A mower's rear beam is an open channel folded from 3 mm sheet. At each end a wing turns off at an angle. There the channel tends to open under load, and a corner of it is left uncovered.

- Beam's inner faces in end view, in mm, from the lower front edge: (0, 0), (0, 43), (70, 43), (170, -17), (158, -69). The inside bends have a 4 mm radius, and the underside is open.
- The wing's top starts on the straight line from (0, 0) to (70, 43), so the triangle above that line is open.
- In a roll-over 3 kN passes from wing to beam.
- A switch cable runs lengthwise, more than 100 mm below the beam's top.
- Rain and mud must not enter at the corner.
- 300 a year

One plate across the channel's end answers both needs: it fills the open triangle, and it ties the channel's faces together so that they can't spread.

I cut it by laser from 3 mm S235, the thickness of the beam, so both heat alike when they are welded. Its upper outline is the beam's own inside, with 4 mm radii at the three bends and no clearance, so there is no gap for the weld to fill; a tight one may need dressing. It goes in before the wing, while the weld can still be reached.

The underside needn't be closed. The lower edge runs from the front lip to about 44 mm under the ridge, turns there with a 30 mm radius, and slopes down to the rear lip. That is deep enough to join all four faces and leaves the way below free for the cable. The large radius avoids a notch in the middle of the tie.

The plate is the same from both sides, so left and right are one piece.

CAD program (OpenSCAD, mm):

```openscad
// Corner cap. Stands in the rear beam's end: it closes the corner over the wing, and keeps the section in shape at the mitre.
// Drawn where it sits in the mower's side view, x to the rear and z up: the beam's lower front edge is at x = 990, z = 539. The plate's middle is at y = 0.

$fn = 96;

BEND_R = 4;  // inside radius
BEAM_T = 3;
REAR_SECTION = [[990, 539], [990, 582], [1060, 582], [1160, 522], [1148, 470]];
CAP_THROAT = 540;  // the corner cap's lower edge under the ridge
THROAT_R = 30;

function unit(v) = v / norm(v);

// The points of the corner at p, between a and b, rounded with radius r.
function rounded(a, p, b, r) =
    r == 0 ? [p] :
    let (
        u = unit(a - p),
        v = unit(b - p),
        half = acos(u * v) / 2,
        centre = p + unit(u + v) * r / sin(half),
        start = p + u * r / tan(half) - centre,
        from = atan2(start.y, start.x),
        sweep = sign(cross(v, u)) * (180 - 2 * half),
        steps = ceil($fn * abs(sweep) / 360)
    )
    [for (i = [0:steps]) centre + r * [cos(from + sweep * i / steps), sin(from + sweep * i / steps)]];

// The face through points, each corner with its own radius.
module outline(points, radii) {
    n = len(points);
    polygon([
        for (k = [0:n - 1])
            each rounded(points[(k + n - 1) % n], points[k], points[(k + 1) % n], radii[k])
    ]);
}

// A plate of thickness t about the plane y = 0.
module flat_plate(points, radii, t) {
    rotate([90, 0, 0])
        linear_extrude(height = t, center = true)
            outline(points, radii);
}

throat = [REAR_SECTION[2].x, CAP_THROAT];

flat_plate(
    concat(REAR_SECTION, [throat]),
    [0, BEND_R, BEND_R, BEND_R, 0, THROAT_R],
    BEAM_T
);
```
